A potentiometer sits under the output shaft of a robot servo and must follow it without lost motion, even if the two axes are slightly out of line.

- Output shaft, open from below: a round hole of 3.75 mm, narrowing to 3.66 mm, 5.1 mm deep. Above it is a D-shaped seat 3.46 mm across and 2 mm deep, its flat 1.28 mm from the axis.
- Potentiometer shaft: 2 mm across, with a flat 0.5 mm from its axis over the top 2.6 mm. It reaches 2.1 mm into the hole and is pushed in blind.
- It must go together one way round only.
- Torque is just the potentiometer's friction.
- 30,000 a year.

Two ends, two jobs: a keyed head fixed in the output shaft, and two springy jaws that hold the potentiometer.

The head is a D, 3.5 mm across and 2 mm long, pressed 0.04 mm tight into its seat. The jaws hang 5 mm below it, separated by a slot 4.7 mm deep. One bears on the shaft's flat and the other on its round back, each 0.07 mm tight. That removes play and allows one position only.

The jaws are slimmer than the head, 3.3 mm across at the root. They taper with the moulding draft and have 0.18 mm round them at the root and 0.27 mm at the tips. A cone at the mouth guides the shaft in.

That room lets the jaws spread and still give sideways if the axes are off. The back jaw's groove, of 0.93 mm radius, meets the 1 mm radius of the shaft at its edges, which pushes the jaw out 0.10 mm. This happens at the shaft's end, 3 mm from the jaw's root, so the tip moves about 0.18 mm. Jaws as wide as the head, 3.5 mm, would have only 0.17 mm at the tips and meet the wall of the hole. At 3.3 mm nearly 0.1 mm stays free there, which lets the potentiometer's shaft stand about 0.05 mm off the axis.

Acetal suits this: it springs back, slides easily and moulds well at this size. The torque is too small to need metal.

The model, in FreeCAD:

```python
"""Sensor coupling. One jaw presses on the flat of the potentiometer's shaft and one on its back, so it fits one way round, without play, and gives sideways.

z = 0 is at the jaws' tips, 0.1 mm inside the open end of the output shaft; the head is at the top.
"""

import math

import FreeCAD as App
import Part
from FreeCAD import Vector

DRAFT = 0.5
LEAD_IN, SMALL_LEAD_IN = 0.3, 0.15
FILM = 0.05
POT_SHAFT_D = 2
POT_FLAT = 0.5
EDGE_BREAK = 0.1
COUPLING_D = 3.5
COUPLING_BORE = 1
COUPLING_FLAT = 1.3
HEAD_LEN = 2
JAW_D = 3.3  # at the root; slimmer than the head, so that the spread tips stay clear of the hole
JAW_LEN = 5
JAW_GRIP = 0.07


def d_prism(diameter, flat, z, height):
    """A cylinder with one flat, at that distance toward +x."""
    cylinder = Part.makeCylinder(diameter / 2, height, Vector(0, 0, z))
    return cylinder.cut(Part.makeBox(diameter, 2 * diameter, height + 2, Vector(flat, -diameter, z - 1)))


grip_x = POT_FLAT - JAW_GRIP

jaws = Part.makeCone(JAW_D / 2 - JAW_LEN * math.tan(math.radians(DRAFT)), JAW_D / 2, JAW_LEN)

pocket_len = JAW_LEN - LEAD_IN
slot_x = -POT_FLAT - EDGE_BREAK
pocket = d_prism(2 * (POT_SHAFT_D / 2 - JAW_GRIP), grip_x, 0, pocket_len)
pocket = pocket.fuse(
    Part.makeBox(grip_x - slot_x, 2 * COUPLING_D, pocket_len, Vector(slot_x, -COUPLING_D, 0))
).removeSplitter()

# The lead-in cone at the jaws' tips, with its seam in the gap between them
lead_in = POT_SHAFT_D / 2 - grip_x + SMALL_LEAD_IN
countersink = Part.makeCone(grip_x + lead_in, grip_x, lead_in)
countersink.rotate(Vector(0, 0, 0), Vector(0, 0, 1), 90)

head = d_prism(COUPLING_D, COUPLING_FLAT, JAW_LEN, HEAD_LEN)
top_edges = [e for e in head.Edges if e.CenterOfMass.z > JAW_LEN + HEAD_LEN - 0.01]
head = head.makeChamfer(LEAD_IN, top_edges)

bore = Part.makeCylinder(
    COUPLING_BORE / 2, JAW_LEN + HEAD_LEN + 2, Vector(grip_x - COUPLING_BORE / 2 - FILM, 0, -1)
)

coupling = jaws.cut(pocket).cut(countersink).fuse(head).removeSplitter()
result = coupling.cut(bore).removeSplitter()
Part.show(result)
```
